Design the shaft that joins a toy quadcopter's driven gear, below, to its propeller's plastic adapter, above.

Heights are from the lower face of the lower bearing.

- Bearings: two oil-filled bronze bushes with a 2.04 mm bore, at 0 to 2 mm and 17.2 to 19.2 mm.
- Gear: acetal, its hub between -5.6 and -0.2 mm. Its bore has a 0.4 mm chamfer at the top.
- Adapter: acetal, starting at 19.4 mm; a cross screw passes through it at 27.6 mm, and the shaft must stay below that.
- Both bores will be moulded 0.05 mm smaller than the shaft ends that you choose.
- The adapter is pressed on first. The shaft then goes down through both bushes, and the gear is pressed on from below.
- Neither joint may slip at 8.7 mN m, or pull off at 0.63 N of thrust.
- Up to 4,900 rpm, in damp air and dust.
- 400,000 a year.

The bushes call for a 2 mm shaft, which leaves 0.04 mm of running play. Both ends need a knurl to bite into the acetal. A knurl raises metal, and on a 2 mm end it would jam in the bushes or score them on the way through. The lower 5 mm is therefore reduced to 1.8 mm before knurling. The step above it lies in the chamfer of the gear's bore.

Smooth ends would have only the 0.05 mm of press to hold them, and acetal relaxes under it. A straight knurl therefore runs over the last 4 mm of each end: 1.9 mm over the crests at the lower end, which still passes the 2.04 mm bushes, and 2.1 mm at the upper. The bores go by the plain ends, 1.8 and 2 mm, so they are 1.75 and 1.95 mm, and the crests are 0.15 mm larger than either.

At full torque the reduced end, 1.7 mm across the bottoms of its grooves, sees 16 x 8.7/(π x 1.7³) = 9.0 MPa, a small load for steel.

The shaft is 30.5 mm long. It starts level with the gear's underside and ends at 24.9 mm, so the adapter grips 5.5 mm and the cross screw stays clear.

Stainless wire, grade 304, resists rust without plating that would change the fit. At this volume each piece is cut from wire, its end reduced in a header and both knurls rolled, with no turning. Chamfers of 0.3 mm lead both ends into their bores.

The model, in build123d:

```python
"""Rotor shaft, knurled at both ends. Its lower end is at z = 0, which is -5.6 mm in the brief."""

from build123d import *

SHAFT_D = 2
SHAFT_L = 30.5
SHAFT_CHAMFER = 0.3
SHAFT_END_D, SHAFT_END_L = 1.8, 5  # the gear's end is reduced, so that its knurl passes through the bushes
KNURL_L, KNURL_H, KNURL_GROOVES = 4, 0.05, 24  # the crests stand KNURL_H above the plain end, and the grooves lie as far below it


def shaft_profile():
    """Half the shaft's outline, over the crests of its knurls."""
    r, end, c, h = SHAFT_D / 2, SHAFT_END_D / 2, SHAFT_CHAMFER, KNURL_H
    lower = [(0, 0), (end + h - c, 0), (end + h, c), (end + h, KNURL_L - 2 * h), (end, KNURL_L - h), (end, SHAFT_END_L)]
    upper = [(r, SHAFT_L - KNURL_L + h), (r + h, SHAFT_L - KNURL_L + 2 * h), (r + h, SHAFT_L - c), (r + h - c, SHAFT_L), (0, SHAFT_L)]
    return [*lower, (r, SHAFT_END_L + c), *upper]


with BuildPart() as shaft:
    with BuildSketch(Plane.XZ):
        Polygon(*shaft_profile(), align=None)
    revolve(axis=Axis.Z)
    for d, z in ((SHAFT_END_D, 0), (SHAFT_D, SHAFT_L - KNURL_L)):
        with BuildSketch(Plane.XY.offset(z)):
            with PolarLocations(d / 2 - KNURL_H, KNURL_GROOVES, start_angle=180 / KNURL_GROOVES):
                Polygon((0, 0), (0.12, -0.12), (0.12, 0.12), align=None)  # a 90 degree groove, open past the crests
        extrude(amount=KNURL_L, mode=Mode.SUBTRACT)

result = shaft.part
```
